A fan wheel in a flat ceiling box throws air out with a strong swirl. Two upright guides, set half a turn apart, must turn it toward the box's two ends. Design one guide.

Datum: the wheel's axis on the top face of the deck.
- The wheel is 355 across, occupies heights 45 to 150, and turns anticlockwise seen from above at 1350 rpm. It can shift 2 sideways.
- The deck is 1.52 thick. It has five 5.5 holes at radius 220 about the point (12, 20), at −95, −70, −45, −20 and 5° from x.
- A side rail stands from x = 235.6 outward.
- The housing's top is 177.8 above the deck; the guide goes in from below together with the deck.
- The deck's underside must stay flat, since a beam lies against it.
- Air at 0 to 40 °C, a few hundred pascals at most.
- Yearly: 3,000.

The hole pattern sets an arc of 220 mm radius, off the wheel's axis. I run the guide from −100° to 10°, 5° past the last hole at each end. Its gap to the wheel then grows in the direction of rotation from about 20 to 58 mm, so the channel widens as it gathers air and releases it toward one end of the box.

The height is 170 mm. That covers the wheel's full depth and leaves 7.8 mm under the top for lifting the deck in.

The air loads are small, so 5052 aluminium of 1.21 mm is enough; the curve itself stiffens the sheet. The outer face passes the rail by 3 mm.

Five tabs, 5 mm wide, locate the guide in the deck's holes, where they are plug-welded. They are 1.52 mm long and end level with the deck's underside. The blank is laser-cut with its tabs and rolled to one radius.

CAD program (CadQuery, mm):

```python
"""Air guide. Rolled sheet that stands on z = 0 round the centre of its arc, with tabs for plug welds."""

from math import radians
import cadquery as cq

MEDIUM = 1.21
THICK = 1.52
GUIDE_R = 220
GUIDE_ARC = (-100, 10)
GUIDE_TABS = (-95, -70, -45, -20, 5)
GUIDE_H = 170
TAB_W = 5

tab_arc = TAB_W / radians(GUIDE_R)
guide = (
    cq.Workplane("XZ")
    .moveTo(GUIDE_R, GUIDE_H / 2)
    .rect(MEDIUM, GUIDE_H)
    .revolve(GUIDE_ARC[1] - GUIDE_ARC[0], (0, 0, 0), (0, 1, 0))
    .rotate((0, 0, 0), (0, 0, 1), GUIDE_ARC[0])
)
tab = (
    cq.Workplane("XZ")
    .moveTo(GUIDE_R, 0)
    .rect(MEDIUM, 2 * THICK)
    .revolve(tab_arc, (0, 0, 0), (0, 1, 0))
)
for angle in GUIDE_TABS:
    guide = guide.union(tab.rotate((0, 0, 0), (0, 0, 1), angle - tab_arc / 2))

result = guide
```
